Five switches on a circuit board, one in the middle and four round it at 11 mm radius, are to be pressed by students through a round opening of 33.4 mm in a robot's button panel. From the board's face, the switches are 2.5 mm high, the panel's underside lies at 5.8 mm and the rim of the opening at 10.1 mm; three 3 mm pegs stand under the panel at 21 mm radius, 120° apart, one of them in line with one of the outer switches. Midway between the outer switches, at 26.5 mm radius, four lamp lenses have collars under the panel, 9.4 mm long across the radius, 4.8 mm wide and 1 mm deep. The keys should be found by touch and stand no more than 3 mm above the rim, one press must not set off its neighbour, splashes have to stay out, and we build 1,500 a year.

Five loose keys would leave five gaps to seal. One soft pad closes the whole opening, so I mould it in TPE as a shallow cup that stands on the board.

The skirt is 1.3 mm thick at its foot and carries the roof, which is 2.2 mm thick and ends 2 mm above the rim. Grooves 1 mm wide and 1 mm deep, a ring round the middle key and a cross between the other four, leave 1.2 mm as hinges. Each key can then dip by itself, and a finger feels where it ends.

A tapered plunger hangs under each key and stops 0.4 mm above its switch, so that moulding tolerance doesn't hold a switch down. A brim, 36 mm across and 1 mm thick, lies under the panel, where it is glued and seals. A tab on the brim has a hole for the peg that is in line with a switch. A small round eye would also fit the other two pegs, and there the outer plungers stand 30° off, 5.7 mm from their switches. So the tab has square corners, is 14 mm wide and reaches out to 25 mm radius. With the lenses fitted first, it lies flat on the right peg only; on the others a corner runs almost 2 mm into a lamp's collar and stands up on it, in plain sight of whoever glues the pad.

The part in CadQuery (millimetres):

```python
"""Key pad. z = 0 is the underside of the circuit board, whose face lies at 1.6."""

import cadquery as cq

RING_T = 2.5  # encoder rings
READER_T = 1.5
COVER_TOP_T = 5
BOARD_T = 1.6
PEG_D = 3
DISH_T = 1.8


class Small:
    """J4 to J6."""

    cap_wall = 2.2
    # End plate, brake, encoders and their cover
    plate_back = 62
    brake_length = 12
    # Drive board, pillars, plugs and leads
    low_pillar, peg_r = 8, 21
    # heights that follow from the stack
    brake_back = plate_back + brake_length
    shaft_back = brake_back + 4.5
    ring_z = shaft_back + 0.5
    ceiling = ring_z + RING_T + 1 + READER_T
    cover_top = ceiling + COVER_TOP_T
    board_z = cover_top + low_pillar
    board_top = board_z + BOARD_T


BUTTON_PILLAR = 35
BUTTON_SEAT = Small.board_top + BUTTON_PILLAR
BUTTON_WELL_Z = BUTTON_SEAT + Small.cap_wall
PANEL_TOP = 145
KEY_D = 33
CENTRE_KEY_D = 14
KEY_TOP = 149.5
KEY_R, SWITCH_H, KEY_PLAY = 11, 2.5, 0.4
PANEL_H, KEY_H = PANEL_TOP - BUTTON_WELL_Z, KEY_TOP - BUTTON_WELL_Z
PANEL_UNDER = PANEL_H - DISH_T
KEYS = [(0, 0), (KEY_R, 0), (0, KEY_R), (-KEY_R, 0), (0, -KEY_R)]


def turned(corners):
    """Round piece from the corners (radius, z) of its half section."""
    return cq.Workplane("XZ").polyline(corners).close().revolve(360, (0, 0, 0), (0, 1, 0))


top, skirt = KEY_H, KEY_D - 0.4

# brim under the panel, with a tab on one peg
brim = (
    cq.Sketch()
    .circle(KEY_D / 2 + 1.5)
    .push([(Small.peg_r + 4 - 10 / 2, 0)])  # on the other two pegs, a corner strikes a lamp's collar
    .rect(10, 14)
    .reset()
    .push([(Small.peg_r, 0)])
    .circle(PEG_D / 2 + 0.25, mode="s")
    .reset()
)
pad = cq.Workplane("XY", origin=(0, 0, PANEL_UNDER)).placeSketch(brim).extrude(-1)

pad = pad.union(
    turned(
        [
            (0, BOARD_T),
            (skirt / 2, BOARD_T),
            (KEY_D / 2, PANEL_UNDER - 0.5),
            (skirt / 2 + 0.0235, top - 0.8),  # 0.8 chamfer round the top
            (skirt / 2 - 0.8, top),
            (0, top),
        ]
    )
)
pad = pad.cut(
    turned(
        [
            (0, BOARD_T),
            ((skirt - 2.6) / 2, BOARD_T),
            ((skirt - 3.2) / 2, top - 2.2),
            (0, top - 2.2),
        ]
    )
)

# plungers
plunger = cq.Solid.makeCone(1.5, 1.9, top - 2 - BOARD_T - SWITCH_H)
pad = pad.union(
    cq.Workplane("XY", origin=(0, 0, BOARD_T + SWITCH_H + KEY_PLAY))
    .pushPoints(KEYS)
    .eachpoint(lambda loc: plunger.moved(loc))
)

# hinge grooves between the five keys
grooves = (
    cq.Sketch()
    .rect(KEY_D + 1, 1, angle=45)
    .rect(KEY_D + 1, 1, angle=-45)
    .circle(CENTRE_KEY_D / 2 + 1)
    .circle(CENTRE_KEY_D / 2, mode="s")
)
pad = pad.cut(cq.Workplane("XY", origin=(0, 0, top)).placeSketch(grooves).extrude(-1))

result = pad
```
